An electric actuator applies a vehicle's brakes by pushing a lever, which pushes a hydraulic cylinder. This part holds the three steel posts on which they stand, each with a 16 mm spigot. With the lever's post at (0, 0), the actuator's stands at (-96.8, 205) and the cylinder's at (29, 152.5), in mm. At most the actuator's post is pushed with 0.5 kN and the cylinder's with 1.67 kN, both along +y, and the lever's with 2.17 kN along -y, all 33 mm above the part. It lies on a 2 mm aluminium floor with 6.6 mm holes at (-115, -20), (55, -20), (-50, 210) and (55, 210). Three a year, in a dry hull.

The three forces cancel, so one stiff plate can keep them to itself and leave the thin floor only the weight. I make it of S355, to which the posts can be welded, and cut it flat by laser in one pass: outline, window, three 16.2 mm holes for the spigots and four of 6.6 for the screws.

The posts try to bend the plate. The cylinder's 1.67 kN acts 36 mm above mid-thickness, which is 60 N m on the strip beside the window. That strip is 65 mm wide. At 6 mm thick it sees about 155 MPa; at 4 mm it would see about 340, almost yield.

The plate measures 200 x 260 mm, to reach all seven points. A window of 80 x 150 mm in the middle saves over half a kilogram; the strips beside it carry the load past it.

CAD program (FreeCAD, mm):

```python
"""Brake base."""

import math
import FreeCAD as App
import Part
from FreeCAD import Vector

sin = lambda degrees: math.sin(math.radians(degrees))
cos = lambda degrees: math.cos(math.radians(degrees))
Y = Vector(0, 1, 0)
CLEAR = {3: 3.4, 4: 4.5, 5: 5.5, 6: 6.6, 8: 9, 10: 11}  # clearance holes, ISO 273
BRAKE_BASE = ((-130, -35), (70, 225))
BRAKE_BASE_T = 6
BRAKE_BOLTS = [(-115, -20), (55, -20), (-50, 210), (55, 210)]
BRAKE_SPIGOT = 16
LEVER_ARMS, BRAKE_STROKE, ACTUATOR_L, MASTER_L = (100, 30), 50, 180, 160
LEVER_SWING = math.degrees(math.asin(BRAKE_STROKE / 2 / LEVER_ARMS[0]))
ACTUATOR_PIN = Vector(-LEVER_ARMS[0] * cos(LEVER_SWING), LEVER_ARMS[0] * sin(LEVER_SWING), 0)
MASTER_PIN = ACTUATOR_PIN * (-LEVER_ARMS[1] / LEVER_ARMS[0])


def rounded_block(x0, y0, x1, y1, height, radius):
    """A block centred on z = 0, with its upright edges rounded."""
    block = Part.makeBox(x1 - x0, y1 - y0, height, Vector(x0, y0, -height / 2))
    upright = [e for e in block.Edges if abs(e.CenterOfMass.z) < 1e-6]
    return block.makeFillet(radius, upright)


def holes(points, d):
    height = BRAKE_BASE_T + 2
    return [Part.makeCylinder(d / 2, height, Vector(x, y, -height / 2)) for x, y in points]


BRAKE_ANCHORS = [ACTUATOR_PIN + Y * ACTUATOR_L, MASTER_PIN + Y * MASTER_L]

(x0, y0), (x1, y1) = BRAKE_BASE
posts = [(0, 0), *[(p.x, p.y) for p in BRAKE_ANCHORS]]
base = rounded_block(x0, y0, x1, y1, BRAKE_BASE_T, 12)
base = base.cut(rounded_block(x0 + 55, y0 + 65, x1 - 65, y1 - 45, BRAKE_BASE_T + 2, 15))
for hole in holes(BRAKE_BOLTS, CLEAR[6]) + holes(posts, BRAKE_SPIGOT + 0.2):
    base = base.cut(hole)

result = base
Part.show(result)
```
